A submerged pump of about 1.4 kg needs a stand that keeps it level and quiet on a glass floor. The datum is the floor point where the shaft and the outlet's axis cross in plan, with y toward the rear. The motor has four M4 threaded bosses, 10 mm deep, facing down 8 mm above the floor, at x ±21 mm and y 64 and 96 mm. The pump casing, 92 mm across round a shaft 52 mm up, runs from y -19 to 20 mm; the motor's 90 mm flange follows to y 40 mm. For cleaning, the casing slides off forward with the stand in place. Four bought silicone bumpers, 10 mm across and 3 mm high, fit 5 mm holes in a 5 mm plate. It stands in sea water, and 300 are made a year.

Bumpers of 3 mm and the 5 mm plate they ask for add up to the bosses' 8 mm, so a flat piece routed from white PVC sheet fits without spacers.

The casing hangs down to 6 mm above the floor, 2 mm below the plate's top. A channel 34 mm wide and 3 mm deep clears it by 1 mm. It is open at the front, so the casing slides out along it, and it runs back to y 46 mm to clear the motor's flange too.

The plate is 97 mm wide in front and tapers to 60 mm behind. The front feet stand 80 mm apart under the casing, the rear ones 40 mm apart under the motor. Four M4 screws enter from below in countersinks, so no head touches the glass.

The part in CadQuery (millimetres):

```python
"""Foot plate. x and y run from the brief's datum; z = 0 is the plate's underside, 3 mm above the floor."""

import cadquery as cq

EDGE_R = 1.5
OUT_Z = 20
M4_CLEAR = 4.5
M4_SINK = 9.2
BOSS_X = 21
BOSS_ZS = (-44, -76)
SOLE_W, SOLE_TAIL, SOLE_T, SOLE_FRONT, SOLE_WAIST, SOLE_BACK, SOLE_CORNER = 97, 60, 5, -19, 30, 106, 7
CHANNEL_W, CHANNEL_END, CHANNEL_DEPTH = 34, 46, 3
FEET_AT = [(-40, -8), (40, -8), (-20, 80), (20, 80)]
STEM_D = 5
UNDERSIDE = cq.Plane(origin=(0, 0, 0), xDir=(1, 0, 0), normal=(0, 0, -1))  # its y runs along -Y
BOSSES = [(x, z) for x in (-BOSS_X, BOSS_X) for z in BOSS_ZS]
SOLE_SCREWS = [(x, OUT_Z - z) for x, z in BOSSES]

taper_end = SOLE_WAIST + (SOLE_W - SOLE_TAIL) / 2
side = [(SOLE_W / 2, SOLE_FRONT), (SOLE_W / 2, SOLE_WAIST), (SOLE_TAIL / 2, taper_end), (SOLE_TAIL / 2, SOLE_BACK)]
sole = (
    cq.Workplane("XY")
    .polyline(side + [(-x, y) for x, y in side[::-1]])
    .close()
    .extrude(SOLE_T)
    .edges("|Z")
    .fillet(SOLE_CORNER)
    .faces(">Z")
    .edges()
    .fillet(EDGE_R)
)

# the volute dips into this channel, and slides out along it
channel = (
    cq.Workplane("XY")
    .workplane(offset=SOLE_T - CHANNEL_DEPTH)
    .rect(CHANNEL_W, 2 * CHANNEL_END)
    .extrude(CHANNEL_DEPTH)
    .edges("|Z")
    .fillet(SOLE_CORNER)
)

result = (
    sole.cut(channel)
    .copyWorkplane(cq.Workplane("XY", origin=(0, 0, SOLE_T)))
    .pushPoints(FEET_AT)
    .hole(STEM_D)
    .copyWorkplane(cq.Workplane(UNDERSIDE))
    .pushPoints([(x, -y) for x, y in SOLE_SCREWS])
    .cskHole(M4_CLEAR, M4_SINK, 90)
)
```
